A heated wafer chuck has a ring heater lying in a shallow nest behind its stainless disc. We need the part that presses the heater home.

- Heater: 60 to 122 mm in diameter, 8 mm thick, 0.4 kg. It stands 6.5 mm out of the disc assembly's flat back and isn't perfectly flat.
- It must be pressed evenly all round, cold and at 400 °C, while its thickness grows about 0.02 mm more than its surroundings.
- Disc assembly: stainless, 148 mm across, with twelve M5 threads, 9.5 mm deep, evenly spaced on a 138 mm circle.
- Three 4 mm terminal posts point backward, 34 mm from the axis. Two are live at 208 V: keep metal 4 mm from them.
- Room: 155 mm in diameter and 17 mm back from the disc assembly, screws included.
- In air, axis level. The heater must be replaceable.
- 60 a year.

A stiff ring would bear only on the heater's high spots, so this plate has twelve separate spring tabs, each with its own M4 pressure screw on a 90 mm circle.

The tabs are 1.5 mm thick where they bend. An eighth of a turn past touching moves a screw 0.7 / 8 = 0.09 mm, over four times the heater's growth. With that growth added, the beam formula gives about 55 N a tab when hot, and 55 × 17.5 / (28.7 × 1.5² / 6) = 89 MPa near the root. Stress rises with thickness: at 4.5 mm the same turn would give about 270 MPa, and hot 304 yields near 100. Only the pads round the screws are 4.5 mm, for six threads instead of two.

The rim is 11 mm deep and holds the tabs 3 mm off the heater. The 80 mm bore clears the live posts by 4 mm.

304 stands the heat and expands much like the disc assembly. The plate is turned, then drilled, tapped and slotted with a 4 mm cutter. The slots stop 0.5 mm short of the rim, which stays whole.

CAD program (build123d, mm):

```python
"""Clamp plate. Each tab springs on its own: its screw, set an eighth of a turn past touching, presses the heater into its nest. Z points toward the disc assembly, whose flat back lies at z = 14."""

from math import cos, radians, sin
from build123d import *

EDGE = 0.5
M5_CLEAR = 5.5
CLAMP_D, CLAMP_H, CLAMP_RIM_BORE, CLAMP_BORE, CLAMP_CIRCLE = 148, 14, 130, 80, 138
TABS, TAB_T, TAB_CIRCLE, PAD_D, PAD_H, SLOT_W, SLOT_END = 12, 1.5, 90, 100, 3, 4, 62.5  # the tabs are thick only at their screws


def polar(r, angle):
    return r * cos(radians(angle)), r * sin(radians(angle))


def circle_of(d, count, start=0):
    return [polar(d / 2, start + 360 * k / count) for k in range(count)]


def section(*steps):
    """Half section of a round piece, from its corners (diameter, z)."""
    return Face(Wire.make_polygon([(d / 2, 0, z) for d, z in steps]))


def rims(piece, *corners):
    """The round edges at these (diameter, z)."""
    return [e for e in piece.edges().filter_by(GeomType.CIRCLE) if any((e.arc_center - Vector(0, 0, z)).length + abs(2 * e.radius - d) < 0.001 for d, z in corners)]


def holes(places, d, z, depth):
    """Holes from z, upward for a positive depth."""
    with Locations(*[(x, y, z + depth / 2) for x, y in places]):
        Cylinder(d / 2, abs(depth), mode=Mode.SUBTRACT)


floor = PAD_H + TAB_T
with BuildPart() as plate:
    revolve(section((CLAMP_BORE, 0), (PAD_D, 0), (PAD_D, PAD_H), (CLAMP_D, PAD_H), (CLAMP_D, CLAMP_H), (CLAMP_RIM_BORE, CLAMP_H), (CLAMP_RIM_BORE, floor), (CLAMP_BORE, floor)))
    chamfer(rims(plate, (CLAMP_BORE, 0), (PAD_D, 0), (CLAMP_D, PAD_H), (CLAMP_D, CLAMP_H)), EDGE)
    with BuildSketch():
        with PolarLocations((SLOT_END + CLAMP_BORE / 2 - SLOT_W) / 2, TABS, 180 / TABS):
            SlotCenterToCenter(SLOT_END - CLAMP_BORE / 2 + SLOT_W, SLOT_W)
    extrude(amount=floor, mode=Mode.SUBTRACT)
    holes(circle_of(CLAMP_CIRCLE, TABS), M5_CLEAR, 0, CLAMP_H)
    holes(circle_of(TAB_CIRCLE, TABS), 4, 0, floor)

result = plate.part
```
